The swinging arm of a belt tensioner carries two pulleys on 6203 bearings (17 x 40 x 12 mm), held by M10 x 20 screws. Heights count from the engine face; x and y start at the pivot. Bearing middles lie at 81 mm height, at (0, -47) with 570 N and (93.5, 0) with 800 N; the pulleys are 66 and 77 mm across. A shaft with a 16.04 mm tip and a shoulder at 54.7 mm is pressed in and riveted. The upper end of a 6 mm square-wire spring, 50 mm mean diameter, lies at 102° and 51.9 mm height. It pushes clockwise with 1,400 N through a 1.5 mm steel hook. A 6 x 28 mm stop pin stands 37.5 mm out at -18°, from 35.5 mm up. The fixed cup's rim is at 34.5 mm, its stop lugs at 41 mm, and its 60.6 mm dust collar ends at 42 mm. A half-inch drive with a 40 mm ratchet head applies 55 N m about the pivot. Yearly need: 150,000.

Two bearing posts, a spring cap and a tool socket in one stiff piece suit a die casting, here in A380 aluminium. The beam is open underneath, which keeps its walls even and lets the die draw.

The cap is 68 mm across. Inside, a tab takes the spring's push through the hook on about 3.9 x 5.5 mm: 1,400 / 21.5 = 65 MPa. A wall a quarter turn away takes the coil's outward push, and three ribs keep the end turn level.

Posts and pivot hole are cut in one set-up, so the pulleys line up. Each post is 16.98 mm across and 11.5 mm long, 0.5 mm short of the bearing, so the screw clamps the inner ring. Cast discs below shield the bearings.

The pin's block ends at 42 mm and passes 1 mm above the lugs, so the arm can be wound over them before the pin goes in. The centre of the 12.8 mm square lies 22 mm from the nearest pulley, so the ratchet head clears both pulleys.

CAD program (build123d, mm):

```python
"""Arm."""

from functools import cache
from math import acos, asin, atan2, cos, degrees, hypot, radians, sin
from build123d import *

DRAFT, RIB_DRAFT, CORE_DRAFT, WALL = 1, 1.5, 2, 3.5  # die castings
STOCK = 0.5  # on machined faces
LUG_Z = 41
STOP_ANGLE = -10
STOP_SPAN = 20
STOP_R = 41.5
STOP_Z = LUG_Z + 1
PIN_D = 6
PIN_AT = 37.5
DRUM_R = 15.5
BOSS_Z = 53
FLOOR_Z = 5
ARM_ANGLE = 18
CAP_R, CAP_Z, PARTING_Z, TOP_Z = 34, 38, 61.5, 64.5
SMOOTH_AT, GROOVED_AT = (0, -47), (93.5, 0)
SHIELD_R, SHIELD_Z, SHIELD_T = (17, 18), 69.5, 2.5
TOWER_Y, TOWER_R, TOWER_Z, RIB_Z, WINDOW = -48.5, 9.5, 56.5, 44.5, 17.5
BEAM_END, BEAM_ROOT_W, BEAM_END_W, BEAM_Z, END_R = 92, 20, 15, 47, 7.5
SQUARE, SQUARE_AT, SQUARE_WALL = 12.8, (36.5, 21.5), 5.6  # ISO 1174 socket for a 1/2 inch square drive; a 44 mm ratchet head clears the pulleys
HUB_TOP, CEILING_Z, CAP_CEILING_Z, CAP_BORE_R, WELL_Z = 66, 61, 60, 30.8, 45
SHOULDER_R = 12
POST_PLAY = 0.02
THREAD = 10
THREAD_PITCH = 1.5
TAP_Z = 64.5
BELT_Z = 81
BEARING_BORE = 17
BEARING_W = 12
TIP_D = 16
HEAD_R = 15
BUSH_FLANGE = 1.5
END_PLAY = 0.2
WIRE = 6
COIL_R = 25
COIL_PITCH = 6.5
TURNS = 6.75
START_ANGLE = 30
BAND_T = 1.5
BAND_Z = (33, 59)
PAD_T = 1.5
HOOK_R = 6
HOOK_FLAT = 6
TAB_R = 4
HUB_Z = BOSS_Z + BUSH_FLANGE + END_PLAY
SEAT_Z = BELT_Z - BEARING_W / 2
POST_Z = SEAT_Z + BEARING_W - 0.5
SPRING_Z, COIL_OUT = FLOOR_Z + WIRE / 2, COIL_R + WIRE / 2
END_Z, END_ANGLE = SPRING_Z + COIL_PITCH * TURNS, (START_ANGLE - 360 * TURNS) % 360
PIN_ANGLE = STOP_ANGLE + STOP_SPAN / 2
BAND_R = DRUM_R + PAD_T
HOOK_Y, HOOK_AT = -BAND_T - HOOK_R, hypot(BAND_R + BAND_T + HOOK_R, HOOK_FLAT)  # centre of the hook's bend
HOOK_X = HOOK_AT * cos(asin(HOOK_Y / HOOK_AT))
ON_Z = (Align.CENTER, Align.CENTER, Align.MIN)


def polar(radius, angle):
    return radius * cos(radians(angle)), radius * sin(radians(angle))


def outline(*corners):
    """A closed outline; a third number rounds that corner."""
    with BuildSketch() as sketch:
        Polygon(*[c[:2] for c in corners], align=None)
        for x, y, radius in (c for c in corners if len(c) == 3):
            fillet(sketch.vertices().sort_by_distance((x, y, 0))[0], radius)
    return sketch.sketch


def disc(radius, at=(0, 0)):
    with BuildSketch() as sketch, Locations(at):
        Circle(radius)
    return sketch.sketch


def turned(*corners):
    """An outline in (radius, z), revolved about z."""
    with BuildPart() as part:
        revolve(Plane.XZ * outline(*corners))
    return part.part


def across(plane, *corners, reach=60):
    """An outline on that plane, extruded both ways."""
    with BuildPart() as part:
        extrude(plane * outline(*corners), reach, both=True)
    return part.part


def drafted(plan, z0, z1, angle=DRAFT, at=None):
    """The plan from z0 to z1, narrowing that way; it has its true size at z0, or at 'at'."""
    with BuildPart() as part:
        extrude(Pos(Z=z0) * plan, z1 - z0, dir=(0, 0, 1))
        sides = part.faces() - part.faces().filter_by(Plane.XY)
        draft(sides, Plane.XY.offset(at or z0), angle if z1 > z0 else -angle)
    return part.part


def level(part, z):
    """The edges that lie flat at this height."""
    return part.edges().filter_by(lambda edge: all(abs((edge @ t).Z - z) < 0.01 for t in (0, 0.5, 1)))


def cored(plan, z0, z1, angle=CORE_DRAFT, at=None, radius=1):
    """A drafted pocket whose far end, at z1, is rounded."""
    with BuildPart() as part:
        add(drafted(plan, z0, z1, angle, at))
        fillet(level(part, z1), radius)
    return part.part


def sector(r0, r1, start, span):
    with BuildSketch() as sketch:
        Circle(r1)
        Circle(r0, mode=Mode.SUBTRACT)
        add(outline((0, 0), polar(2 * r1, start), polar(2 * r1, start + span)), mode=Mode.INTERSECT)
        fillet(sketch.vertices().filter_by(lambda v: abs(v.Y) > 0.01), 1)
    return sketch.sketch


def spring_seat(wall_r):
    """For the end turn that starts on the x axis: the wall that takes its outward push a quarter turn on, and three rests"""
    with BuildPart() as part:
        add(drafted(sector(COIL_OUT, wall_r, -125, 70), -1, SPRING_Z + 4, RIB_DRAFT, at=SPRING_Z - 1))
        for turn in (40, 160, 280):
            rest = outline((COIL_R - 4.5, -1.5, 1), (wall_r, -1.5), (wall_r, 1.5), (COIL_R - 4.5, 1.5, 1))
            top = FLOOR_Z + COIL_PITCH * (turn - 4) / 360
            add(Rot(Z=-turn) * drafted(rest, -1, top, CORE_DRAFT, at=top))
    return part.part


def pedestals():
    """The round, flared bodies under the two posts."""
    top = SHIELD_Z + SHIELD_T
    return [Pos(at) * turned((0, PARTING_Z), (r + 5, PARTING_Z), (r + 0.3, TOP_Z + 0.5, 4), (r, top, 1), (0, top))
            for at, r in zip((SMOOTH_AT, GROOVED_AT), SHIELD_R)]


def arm_plan():
    left, corner = Vector(-13.5, TOWER_Y), Vector(SQUARE_AT) + Vector(1, 1) * (SQUARE / 2 + SQUARE_WALL)
    tangent = degrees(atan2(left.Y, left.X) - acos(CAP_R / left.length))
    with BuildSketch() as plan:
        Circle(CAP_R)
        add(outline((0, 0), polar(CAP_R, tangent), (left.X, left.Y, 3), (15.5, TOWER_Y, 3), (28.5, -BEAM_ROOT_W - 0.5, 6),
                    (BEAM_END, -BEAM_END_W, 3), (BEAM_END, BEAM_END_W, 3), (20, BEAM_ROOT_W + 1)))
        add([disc(TOWER_R, SMOOTH_AT), disc(END_R, GROOVED_AT)])
        add(outline((-10, CAP_R + 0.5, 4), (10, CAP_R + 0.5, 4), (17, CAP_R - 8), (-17, CAP_R - 8)))  # gate pad
        add(outline((corner.X, 10), (corner.X, corner.Y, SQUARE_WALL), (24, corner.Y, SQUARE_WALL), (10, 10)))  # round the square
        for x, y in ((TOWER_R, TOWER_Y), (BEAM_END, END_R), (BEAM_END, -END_R), (-TOWER_R, TOWER_Y), (20, 28), (corner.X, 19), (13, CAP_R - 3), (-13, CAP_R - 3)):
            fillet(plan.vertices().sort_by_distance((x, y, 0))[0], 2.5)
    return plan.sketch


def rim(part, chosen):
    """The edges between the drafted sides and the faces chosen."""
    sides = part.faces().filter_by(lambda face: abs(face.normal_at().Z) < 0.06)
    return sides.edges() & (part.faces() - sides).filter_by(chosen).edges()


def arm_body():
    """Cap, tower and beam, with their undersides shaped."""
    plan = arm_plan()
    with BuildPart() as top:
        add(drafted(plan, PARTING_Z, TOP_Z, CORE_DRAFT))
        fillet(level(top, TOP_Z), 2.7)
    with BuildPart() as towers:
        add(drafted(plan, SHIELD_Z, PARTING_Z, at=PARTING_Z))
        with Locations((30, 0, SHIELD_Z)):
            Box(200, 150, 5, align=ON_Z)
        fillet(level(towers, SHIELD_Z).filter_by(lambda e: e.length < 140), 2)
        add(Part() + pedestals(), mode=Mode.INTERSECT)
    with BuildPart() as window:
        add(drafted(outline((-WINDOW, -20), (WINDOW, -20), (WINDOW, -50), (-WINDOW, -50)), 40, TOWER_Z, CORE_DRAFT, at=RIB_Z))
        add(drafted(disc(CAP_R - 0.2), PARTING_Z, 39), mode=Mode.SUBTRACT)
        fillet(window.edges().filter_by(lambda e: e.center().Y > -35 and e.center().Z > 41), 2.5)
    with BuildPart() as rib:
        add(drafted(outline((-2.2, -31), (2.2, -31), (2.2, -42), (-2.2, -42)), TOWER_Z + 2, 40))
        add(across(Plane.YZ, (-30, 39), (-30, BEAM_Z), (-36, BEAM_Z, 2), (-37.5, 53, 8), (-42, TOWER_Z + 2.5), (-50, TOWER_Z + 2.5), (-50, 39)), mode=Mode.SUBTRACT)
        fillet(rib.edges().filter_by(lambda e: abs(e.center().X) > 1 and e.center().Y < -32 and e.center().Z < TOWER_Z + 1.9), 1.5)
    with BuildPart() as part:
        add(drafted(plan, PARTING_Z, RIB_Z))
        add(Rot(Z=-10) * across(Plane.XZ, (30, 40), (30, RIB_Z), (33, RIB_Z, 4), (38, BEAM_Z, 4), (54, BEAM_Z, 20), (95, TOWER_Z + 1.5), (110, TOWER_Z + 1.5), (110, 40)), mode=Mode.SUBTRACT)
        add(across(Plane.YZ, (-28, 40), (-28, RIB_Z), (-33.5, RIB_Z, 3), (-40.5, TOWER_Z, 3), (-60, TOWER_Z), (-60, 40), reach=30), mode=Mode.SUBTRACT)
        fillet(rim(part, lambda face: face.normal_at().Z < 0), 1.2)
        add(window.part, mode=Mode.SUBTRACT)
        add(drafted(disc(CAP_R + 0.1), PARTING_Z, CAP_Z))
        fillet(level(part, CAP_Z), 0.8)
        bare = part.part
        add(rib.part)
        fillet(new_edges(bare, rib.part, combined=part.part), 1.5)
        add([top.part, towers.part])
        add(drafted(disc(END_R - 0.5, GROOVED_AT), PARTING_Z, TOWER_Z, CORE_DRAFT))
    return part.part


def arm_pockets():
    # Hollows under the beam and in both pedestals
    end, tip = BEAM_END - WALL, BEAM_END_W - WALL + 0.3
    (x, y), half = SQUARE_AT, SQUARE / 2 + SQUARE_WALL
    with BuildSketch() as beam:
        add(outline((20, -4.5), (STOP_R, -4.5), (STOP_R, -15.8), (end, -tip), (end, tip), (x + half, 15), (x + half, y - half), (20, y - half)))
        add([disc(CAP_R), disc(END_R, GROOVED_AT)], mode=Mode.SUBTRACT)
        fillet(beam.vertices(), 1.8)
    with BuildSketch() as head:
        add(outline((70, -9.5), (end - 1.5, -9.5), (end - 1.5, 9.5), (70, 9.5)))
        add(disc(SHIELD_R[1] - 3, GROOVED_AT), mode=Mode.INTERSECT)
        add(disc(END_R + 0.6, GROOVED_AT), mode=Mode.SUBTRACT)
        fillet(head.vertices(), 1.4)
    with BuildSketch() as tower:
        add(outline((3, -33), (8, -33), (12.5, -42), (11.5, -45.5), (3, -45.5)))
        add([disc(CAP_R + 0.5), disc(END_R + 0.3, SMOOTH_AT)], mode=Mode.SUBTRACT)
        fillet(tower.vertices(), 1.3)
    side = cored(tower.sketch, TOWER_Z - 3, SHIELD_Z - 0.5, at=TOWER_Z, radius=0.7)
    return [cored(beam.sketch, 42, CEILING_Z, at=BEAM_Z), cored(head.sketch, CEILING_Z - 2, SHIELD_Z - 0.5, 3, radius=0.7), side, side.mirror(Plane.YZ)]


def arm_wells():
    # From above, these core the stop pin's hole and the corner beside the square
    return [cored(disc(PIN_D / 2 - 0.3, pin_at), TOP_Z + 1, WELL_Z, RIB_DRAFT), cored(disc(2.3, (25.3, 25)), TOP_Z + 1, 52)]


def arm_seat():
    # In the cap: the seat of the upper end turn, and the tab that the wire's end drives through the damper's hook
    with BuildSketch() as tab, Locations((CAP_R, -BAND_T - TAB_R)):
        SlotCenterToCenter(2 * (CAP_R - HOOK_X), 2 * TAB_R)
    with BuildPart() as part:
        add(Pos(Z=SPRING_Z + END_Z) * Rot(X=180) * spring_seat(CAP_R))
        add(drafted(tab.sketch, CAP_CEILING_Z + 1, END_Z - 2.5, RIB_DRAFT, at=BAND_Z[1]))
    return Rot(Z=END_ANGLE - ARM_ANGLE) * part.part


@cache
def arm_casting():
    bare = turned((0, 30), (CAP_BORE_R + 0.2, 30), (CAP_BORE_R - 0.6, CAP_CEILING_Z, 2), (HEAD_R + 0.3, CAP_CEILING_Z, 2), (HEAD_R, HUB_Z - STOCK), (0, HUB_Z - STOCK))
    seat = arm_seat()
    with BuildPart() as room:
        add(bare - seat)
        fillet(new_edges(bare, seat, combined=room.part), 0.5)
    with BuildSketch() as square:
        RectangleRounded(SQUARE - 0.4, SQUARE - 0.4, 1.6)
    with BuildPart() as part:
        add(arm_body())
        add([room.part, *arm_pockets()], mode=Mode.SUBTRACT)
        add(drafted(sector(CAP_R - 1.5, STOP_R, STOP_ANGLE - ARM_ANGLE, STOP_SPAN) + disc(PIN_D / 2 + 2.5, pin_at), BEAM_Z + 2, STOP_Z, at=LUG_Z))
        fillet(level(part, STOP_Z).sort_by_distance((0, 0, STOP_Z))[0], 0.8)
        add(turned((0, TOP_Z - 1), (HEAD_R + 0.5, TOP_Z - 1), (HEAD_R - 2, HUB_TOP, 2), (0, HUB_TOP)))
        with Locations(SMOOTH_AT, GROOVED_AT):
            add(turned((0, SHIELD_Z), (SHOULDER_R + 0.3, SHIELD_Z), (SHOULDER_R, SEAT_Z + STOCK), (9.2, SEAT_Z + STOCK), (8.8, POST_Z), (0, POST_Z)))
            add(turned((0, TOWER_Z - 1.5), (4.1, TOWER_Z - 1.5), (3.3, SHIELD_Z), (4.1, POST_Z), (0, POST_Z)), mode=Mode.SUBTRACT)
        add([*arm_wells(), cored(disc(TIP_D / 2 - 0.4), HUB_Z - STOCK, CEILING_Z)], mode=Mode.SUBTRACT)
        add(cored(Pos(SQUARE_AT) * square.sketch, RIB_Z, CEILING_Z, RIB_DRAFT), mode=Mode.SUBTRACT)
    return part.part


pin_at = polar(PIN_AT, PIN_ANGLE - ARM_ANGLE)

with BuildPart() as part:
    add(arm_casting())
    with Locations(SMOOTH_AT, GROOVED_AT):
        r = (BEARING_BORE - POST_PLAY) / 2
        add(turned((r, SEAT_Z), (14, SEAT_Z), (14, 90), (r - 0.5, 90), (r - 0.5, POST_Z), (r, POST_Z - 0.5)), mode=Mode.SUBTRACT)
        Cylinder((THREAD - THREAD_PITCH) / 2, 200, mode=Mode.SUBTRACT)
        add(turned((0, TAP_Z), (THREAD / 2, TAP_Z), (THREAD / 2, 90), (0, 90)), mode=Mode.SUBTRACT)
    Cylinder(HEAD_R + 1, HUB_Z, align=ON_Z, mode=Mode.SUBTRACT)
    Cylinder(TIP_D / 2, 200, mode=Mode.SUBTRACT)
    with Locations(pin_at):
        Cylinder(PIN_D / 2, 200, mode=Mode.SUBTRACT)
    with Locations(SQUARE_AT):
        Box(SQUARE, SQUARE, 200, mode=Mode.SUBTRACT)

result = part.part
```
